Background: a drawing robot lifts its pen by 5 mm. This part links the lifting cam to a pen holder that children pull out. Heights are from its own underside in the raised position, other sizes from the pen's axis.

- It slides in an upright shaft that reaches 12.8 mm to each side and to the front, and 16.5 mm to the rear. The roof is at 13 mm. Leave 0.6 mm above the raised position.
- An eccentric cam lifts its underside, 12.3 to 16.1 mm behind the axis.
- The cam's servo has a round collar, whose face is 16.5 mm behind the axis and whose top is 3.2 mm below the raised underside. The part passes in front of it on its way down.
- A light coil spring, 22 mm outside, presses down from the roof and must stay centred on the axis.
- The holder comes up from below. Its 16 mm neck passes through and its 17.6 mm shoulder stops underneath.
- The neck has a groove 0.5 mm deep, deepest at heights 10.0 to 10.4. The holder must click in there and pull out with 5 to 15 N.
- 10,000 a year, unlubricated.

Sliding, a cam and two snaps in one piece point to acetal, moulded as an open cup. It is 25.1 by 28.8 mm, so it clears the shaft by about 0.25 mm all round. The floor is 1.8 mm thick, with a 16.5 mm hole for the neck.

Two fingers, 4 mm wide and 1.1 mm thick, rise from the floor beside the hole. Their barbs yield 0.45 mm over about 8.3 mm, which strains them to roughly 29 MPa. With 45° flanks the holder lets go at about 9 N.

The shaft is longer to the rear, where the cam bears, so the cup's rear wall stands too far back to centre the spring. A 1 mm rib fills that gap, and the other three walls do the rest, each with 0.35 mm of play. The rib's top slopes over 5 mm, so the spring slides into place. A 0.6 mm chamfer round the bottom edge leads the cup down past the collar of the cam's servo.

The part in CadQuery (millimetres):

```python
"""Pen sleeve. A cup for the spring; the cam bears on its underside. Its two fingers catch in the holder's groove, and let go at 9 N.
Heights here run from the floor under the robot, so the raised underside is at z = 40; the rear is at +Y."""

import cadquery as cq

DRAFT = 0.6  # ribs, bosses and bores of the mouldings, degrees
AXLE_Z = 17.5
DECK_Z = 2 * AXLE_Z + 2.5
PEN_STROKE = 5
PEN_HEADROOM = 0.6
CAM_Z = DECK_Z - 6.5
CAM_R = 6.5
FLANGE_Z = CAM_Z + CAM_R + PEN_STROKE / 2
HOLDER_NECK = 16
CATCH_Z, CATCH_DEEP, CATCH_T, CATCH_WIDE = 50.4, 0.5, 1.1, 4  # the sleeve's two fingers, and their groove in the holder
TOWER_HALF, TOWER_REAR, TOWER_ROOF, TOWER_WALL = 12.8, 16.5, 53, 1.8
SLEEVE_LEAD = 0.6  # the chamfer that leads the sleeve down past the pen servo's collar
SPRING_D = 22
SPRING_RIB, SPRING_PLAY, SPRING_LEAD = 1, 0.35, 5  # the sleeve's rib behind the spring, its gap, and the height of its slope
SPRING_Z = FLANGE_Z + TOWER_WALL

TOWER_MIDDLE, TOWER_LONG = (TOWER_REAR - TOWER_HALF) / 2, TOWER_REAR + TOWER_HALF

hole, barb = HOLDER_NECK / 2 + 0.25, HOLDER_NECK / 2 - CATCH_DEEP + 0.05
nose, top = SPRING_D / 2 + SPRING_PLAY, TOWER_ROOF - PEN_HEADROOM

fingers = (
    cq.Workplane("XZ")
    .polyline([
        (hole, SPRING_Z),
        (hole + CATCH_T, SPRING_Z),
        (hole + CATCH_T - 0.1, CATCH_Z + 0.6),
        (hole - 0.1, CATCH_Z + 0.6),
        (barb, CATCH_Z),
        (barb, CATCH_Z - 0.3),
        (hole - 0.1, CATCH_Z - 1.2),
    ])
    .close()
    .revolve(360, (0, 0, 0), (0, 1, 0))
    .intersect(
        cq.Workplane("XY", origin=(0, 0, SPRING_Z))
        .rect(SPRING_D, CATCH_WIDE)
        .extrude(TOWER_ROOF - SPRING_Z, taper=DRAFT)
    )
)

outline = cq.Sketch().rect(2 * TOWER_HALF - 0.5, TOWER_LONG - 0.5).vertices().fillet(1.4).reset()
cup = (
    cq.Sketch()
    .push([(0, TOWER_MIDDLE)])
    .rect(2 * TOWER_HALF - 2.9, TOWER_LONG - 2.9)
    .reset()
    .vertices()
    .fillet(0.5)
    .reset()
    # a rib and the other three walls centre the spring, clear of the holder's way
    .push([(0, (nose + TOWER_REAR) / 2)])
    .rect(SPRING_RIB, TOWER_REAR - nose, mode="s")
    .reset()
    .vertices(cq.selectors.BoxSelector((-SPRING_RIB, 0, -1), (SPRING_RIB, TOWER_REAR, 1)))
    .fillet(0.4)
    .reset()
)
# the spring slides down the rib's slope
slope = (
    cq.Workplane("YZ")
    .polyline([(nose, top - SPRING_LEAD), (TOWER_REAR - 1.5, top), (nose, top)])
    .close()
    .extrude(2 * SPRING_RIB, both=True)
)

sleeve = (
    cq.Workplane("XY", origin=(0, TOWER_MIDDLE, FLANGE_Z))
    .placeSketch(outline)
    .extrude(top - FLANGE_Z, taper=DRAFT)
    .faces("<Z")
    .edges()
    .chamfer(SLEEVE_LEAD)
    .cut(cq.Workplane("XY", origin=(0, 0, SPRING_Z)).placeSketch(cup).extrude(12, taper=-DRAFT))
    .cut(slope)
    .cut(cq.Workplane("XY", origin=(0, 0, FLANGE_Z)).circle(hole).extrude(SPRING_Z - FLANGE_Z))
    .union(fingers)
)

result = sleeve
```
